- Closes a G 1/8 port on a vacuum pump. Opened one turn by hand, it must let air in slowly to brake the rotor. A second one closes the purge gas port.
- Datum: the pump's end face.
- Port: G 1/8 thread (9.728 mm, pitch 0.907 mm), 14 mm deep.
- Recess round its mouth: 13.7 mm across, 1.5 mm deep. It pinches an O-ring 10 × 2 mm, which stays in place when the screw is out.
- Inside down to about 1 mbar, outside room air.
- 1,200 a year.

One turn has to do the whole job. It lifts the head 0.9 mm; the O-ring, squeezed 0.5 mm when shut, springs back and leaves about 0.4 mm open.

Air then needs a way past the thread. A flat 4.2 mm from the axis runs along it from the tip to 2 mm below the head. There it meets an 8.3 mm relief, so air from under the head flows round the relief and down the flat. The narrow channel keeps the inflow slow.

The head is 20 mm across and 10 mm high, to be turned with the fingers, and its flat underside covers the 13.7 mm recess. Oily fingers would slip on a smooth rim, so it has a straight knurl of 0.8 mm pitch: 78 grooves, 0.3 mm deep, which run out in the chamfers and leave the underside whole. The stem is 12 mm long, so it does not touch the bottom, and most of its thread still holds after one turn. Turned stainless 304 stands up to frequent use in an aluminium port.

The model, in OpenSCAD:

```openscad
// Vent screw.

$fn = 96;

G18 = 9.728;
VENT_L = 12;
VENT_HEAD = 20;
VENT_HEAD_L = 10;
VENT_FLAT = 4.2;
VENT_TIP_CHAMFER = 0.6;
VENT_HEAD_CHAMFER = 0.5;
VENT_KNURLS = 78;     // grooves round the head, 0.8 mm apart
VENT_KNURL_DEEP = 0.3;
VENT_RELIEF = 8.3;    // root diameter
VENT_RELIEF_L = 2;

module turned() {
    rotate_extrude()
        polygon([
            [0, -VENT_L],
            [G18 / 2 - VENT_TIP_CHAMFER, -VENT_L],
            [G18 / 2, -VENT_L + VENT_TIP_CHAMFER],
            [G18 / 2, -VENT_RELIEF_L],
            [VENT_RELIEF / 2, -VENT_RELIEF_L],
            [VENT_RELIEF / 2, 0],
            [VENT_HEAD / 2 - VENT_HEAD_CHAMFER, 0],
            [VENT_HEAD / 2, VENT_HEAD_CHAMFER],
            [VENT_HEAD / 2, VENT_HEAD_L - VENT_HEAD_CHAMFER],
            [VENT_HEAD / 2 - VENT_HEAD_CHAMFER, VENT_HEAD_L],
            [0, VENT_HEAD_L]
        ]);
}

// Straight knurl: 90 degree grooves along the head's rim.
module knurl() {
    linear_extrude(height = VENT_HEAD_L)
        for (k = [1 : VENT_KNURLS])
            rotate(k * 360 / VENT_KNURLS)
                translate([VENT_HEAD / 2, 0])
                    circle(r = VENT_KNURL_DEEP, $fn = 4);
}

module screw() {
    difference() {
        turned();
        translate([VENT_FLAT, -G18 / 2, -1 - VENT_L])
            cube([G18, G18, VENT_L]);
        knurl();
    }
}

screw();
```
